A bar joins an air piston to the yoke that changes a truck gearbox's range; air pushes it forward with 1,580 N and rearward with 1,420 N. With the piston fully forward, and measured from the piston's front face, the yoke's 22 mm hub lies from -137 to -110 mm with an M8 set screw at -118 mm, and a 22 mm guide lies from -74 to -12 mm; the bar then slides 20 mm rearward. The piston is 16 mm thick with a 14 mm bore and has a chamber behind it, 52 mm wide and 21 mm deep at the rear end of travel; no air may pass along the bar or through the piston, the guide's front end is in oil mist, and one bar goes into each of 1,500 gearboxes a year.

The loads are small, so plain C45 serves, turned from bar between chuck and tailstock.

The body is 21.94 mm, a sliding fit in the guide. Its O-ring groove stands 38 mm ahead of the piston, which keeps the ring inside the guide at both ends of the stroke. The groove's floor of 18 mm squeezes a 2.5 mm cord by a fifth.

The piston sits on a 13.94 mm spigot against the body's shoulder, which takes the forward push. A second groove there, for a 1.5 mm cord, seals its bore. An M12 thread for a lock nut takes the rearward push. At the thread's 9.4 mm relief, 1,420 N makes 20 MPa. The thread ends 17 mm behind the piston, inside the chamber.

A dimple 8.5 mm wide and 2 mm deep takes the yoke's set screw, so the push doesn't rest on friction alone.

CAD program (CadQuery, mm):

```python
"""Range bar.

The bar's front end is at z = 0 and +Z points to the rear, so the piston's front face lies at z = 138.
The stations (_X) count from the gearbox's engine face; on them the piston's front face lies at 696.
"""

import cadquery as cq

GASKET = 0.5
EDGE = 0.8
AUX_X, LOW_X = (518, 547), (605, 655)
RANGE_THROW = 20
RANGE_X = (AUX_X[1] + LOW_X[0] - RANGE_THROW) / 2  # middle of the range clutch in high range
REAR_X = 660
PLATE_X = (REAR_X + GASKET, 676)
CYLINDER_X, PISTON = (622, PLATE_X[1] + GASKET, 696), 16  # nose, joint, floor
BAR_D = 22
BAR_PLAY = 0.06
SCREW_OFFSET = 12
DIMPLE = 2


def o_ring_groove(d, x, cord, squeeze=0.2):
    """Rows for a shaft of diameter d that has an O-ring about x."""
    return [(d, x - 0.6 * cord), (d - 2 * (1 - squeeze) * cord + BAR_PLAY, x + 0.6 * cord)]


RANGE_BAR_X, PISTON_SEAT = (RANGE_X - 8, CYLINDER_X[2] + PISTON + 17), 14
RANGE_SEAL_X, PISTON_X = CYLINDER_X[2] - 18 - RANGE_THROW, CYLINDER_X[2] + PISTON / 2
start = RANGE_BAR_X[0]
shoulder = CYLINDER_X[2] - start

# rows of (diameter, to)
rows = [
    *o_ring_groove(BAR_D - BAR_PLAY, RANGE_SEAL_X, 2.5),
    (BAR_D - BAR_PLAY, CYLINDER_X[2]),
    *o_ring_groove(PISTON_SEAT - BAR_PLAY, PISTON_X - 2, 1.5),
    (PISTON_SEAT - BAR_PLAY, CYLINDER_X[2] + PISTON - 3),
    (9.4, CYLINDER_X[2] + PISTON + 0.5),
    (12, RANGE_BAR_X[1]),
]

# half section (r, z)
points = [(0, 0)]
for d, to in rows:
    points += [(d / 2, points[-1][1]), (d / 2, to - start)]
points.append((0, points[-1][1]))

bar = cq.Workplane("XZ").polyline(points).close().revolve(360, (0, 0, 0), (0, 1, 0))

# broken edges at both ends and at the piston's shoulder
bar = bar.faces("<Z or >Z").edges().chamfer(EDGE)
bar = (
    bar.edges("%CIRCLE")
    .filter(lambda e: abs(e.Center().z - shoulder) < 0.01 and e.radius() > PISTON_SEAT / 2)
    .chamfer(EDGE)
)

# dimple for the yoke's set screw
dimple = (
    cq.Workplane("YZ", origin=(BAR_D / 2, 0, RANGE_X + SCREW_OFFSET - start))
    .circle(8.5 / 2)
    .extrude(-DIMPLE)
)

result = bar.cut(dimple)
```
